Two spring bolts hold a cage cart's door shut, and the door should lock when it is slammed. Measured along the bolt from the axis of the door's 20 mm tube, through whose 8.4 mm holes it passes, a keeper on the next post lies at 26.3 to 30.3 mm, with a slot 9.4 mm wide and 14 mm high. A hook's inner face at 33 mm ends the travel. On the other side a thumb tab grips the bolt at −15 to −13 mm, and a guide with an 8.6 mm hole holds its tail at −38 to −36 mm. Between them sits a spring with an 8.8 mm bore, giving 7 to 13 N. The thumb draws the bolt 9 mm. When the vehicle brakes, sliding goods can load one bolt with 160 N sideways. Indoor use; 800 a year.

An 8 mm rod runs freely in the tube's 8.4 mm holes, the guide's 8.6 mm hole, the 8.8 mm spring and the 9.4 mm slot, so drawn bar only has to be sawn to length. I take 304 stainless, because the bolt slides bare in its holes and a coating would wear off.

It is 73 mm long: from the hook's face at 33 mm back to −40 mm, so the tail stays in its guide both shot and drawn. Drawn 9 mm, the tip stands at 24 mm and clears the keeper by 2.3 mm.

One end is sawn at 45°. The slope begins at 25 mm, before the keeper's near face, so a slammed door always strikes the slope and pushes the bolt back. The straight side holds against opening. Between tube and keeper the bolt is a cantilever of about 18 mm: 160 × 18.3 / 50.3 mm³ = 58 MPa. The thumb tab is welded on.

The model, in FreeCAD:

```python
"""Latch bolt. Runs through the door's post. Its tip is bevelled, so that the door slams shut.
z = 0 lies at its tail, 40 mm behind the axis of the door's tube; z points to the tip"""

import FreeCAD as App
import Part
from FreeCAD import Vector

HOOK_X = 33
BOLT_D = 8
BOLT_TAIL = -40

length = HOOK_X - BOLT_TAIL
bolt = Part.makeCylinder(BOLT_D / 2, length + 1)

# 45 degree bevel, highest at +x
bevel_z = length - BOLT_D / 2
profile = Part.makePolygon([
    Vector(-BOLT_D, -BOLT_D, bevel_z - BOLT_D),
    Vector(BOLT_D, -BOLT_D, bevel_z + BOLT_D),
    Vector(-BOLT_D, -BOLT_D, bevel_z + BOLT_D),
    Vector(-BOLT_D, -BOLT_D, bevel_z - BOLT_D),
])
wedge = Part.Face(profile).extrude(Vector(0, 2 * BOLT_D, 0))

result = bolt.cut(wedge)
Part.show(result)
```
